Please design the rear cover of a robot joint, thirty a year. It keeps dust and splashes off a drive board and comes off for service.

Datum: z along the joint's axis, z 0 where the side port's axis crosses it, x toward the port. The housing is 122 mm across. Its rim is cut at 14°, crosses the axis at z 42.5 and is highest on the port's side. A 3 mm foam gasket lies on it and should be squeezed to 2 mm.

Three hexagon posts with M3 threads end at z 70.1, at radius 47 mm and 60, 180 and 300°. The board is 100 mm across; its plugs and wires reach z 66. The end carries a round badge of up to 82 mm. Branches will knock against it outdoors.

The slanted rim makes the cap about 19 mm deep on the port's side and 50 mm on the other. Thirty a year don't carry a mould for that, and laser-sintered PA12 needs none. It is also tough enough for branches.

The wall is 2.4 mm, with the end's edge rounded to 8.7 mm. The rim is cut 2 mm off the housing's, measured square to the slant, so the gasket loses a third of its height all round when the cap is home. A bead stands 0.8 mm proud along the rim.

The posts set that position, not the foam. Three bosses of 9.2 mm come down to z 70.1 and land on them. The end lies at z 79, and the M3 heads are sunk 4 mm into it, which leaves 4.9 mm of nylon under each head. An M3x10 then takes 5 mm of thread in the post. A 0.6 mm recess, 83 mm across, is there for the badge. A badge of the full 82 mm would have no play in a recess of its own size, and a sintered recess can come out 0.3 mm small; the extra millimetre still leaves it 0.7 mm then. There is 2.3 mm of nylon between the recess and the sunk screw heads' holes.

CAD program (CadQuery, mm):

```python
"""Large cap."""

import math
import cadquery as cq

CLEAR = {2: 2.4, 2.5: 2.9, 3: 3.4, 4: 4.5, 5: 5.5, 6: 6.6, 8: 9, 10: 11}
RIM_SLANT = 14
CAP_WALL = 2.4
BEAD = 3
GASKET_GAP = 2
POSTS_AT = (60, 180, 300)
BOARD_POST = 20
BOARD_T = 1.6


class Module:
    """A joint module. Its axis is z, its cap lies toward +z and its side port toward +x; the two axes cross at the origin."""

    def __init__(self, d, rim, top, step, shield_t, post_r, cap_post):
        self.d, self.rim, self.top, self.post_r = d, rim, top, post_r
        self.shield_top = step + shield_t
        self.board_at = self.shield_top + BOARD_POST
        self.post_top = self.board_at + BOARD_T + cap_post


LARGE = Module(d=122, rim=42.5, top=79, step=22.5, shield_t=6, post_r=47, cap_post=20)
BACK = (0, 1, 0)


def polar(r, angle):
    return r * math.cos(math.radians(angle)), r * math.sin(math.radians(angle))


def rim_face(j, lift=0):
    """The slanted face between housing and cap."""
    normal = (-math.sin(math.radians(RIM_SLANT)), 0, math.cos(math.radians(RIM_SLANT)))
    return cq.Workplane(cq.Plane((0, 0, j.rim), BACK, normal)).workplane(offset=lift)


def below_rim(j, lift=0):
    """All the space under the slanted face."""
    return rim_face(j, lift).circle(j.d).extrude(-2 * j.d)


j = LARGE

posts = [polar(j.post_r, a) for a in POSTS_AT]

part = (
    cq.Workplane("XY")
    .circle(j.d / 2)
    .extrude(j.top)
    .edges(">Z")
    .fillet(j.d / 14)
    .faces("<Z")
    .shell(-CAP_WALL)
)

# the bead round the rim
bead = (
    cq.Workplane("XY")
    .circle(j.d / 2 + 0.8)
    .circle(j.d / 2 - 1)
    .extrude(j.top)
    .intersect(below_rim(j, GASKET_GAP + BEAD))
)
part = part.union(bead).cut(below_rim(j, GASKET_GAP))

part = part.union(
    cq.Workplane("XY", origin=(0, 0, j.post_top))
    .pushPoints(posts)
    .circle(4.6)
    .extrude(j.top - 1 - j.post_top)
)
part = (
    part.faces(">Z")
    .workplane(origin=(0, 0, j.top))
    .pushPoints(posts)
    .cboreHole(CLEAR[3], 6.4, 4)
)

# the badge's recess, 1 wider than the largest badge
part = (
    part.faces(">Z")
    .workplane(origin=(0, 0, j.top))
    .circle(j.post_r - 5.5)
    .cutBlind(-0.6)
)

result = part
```
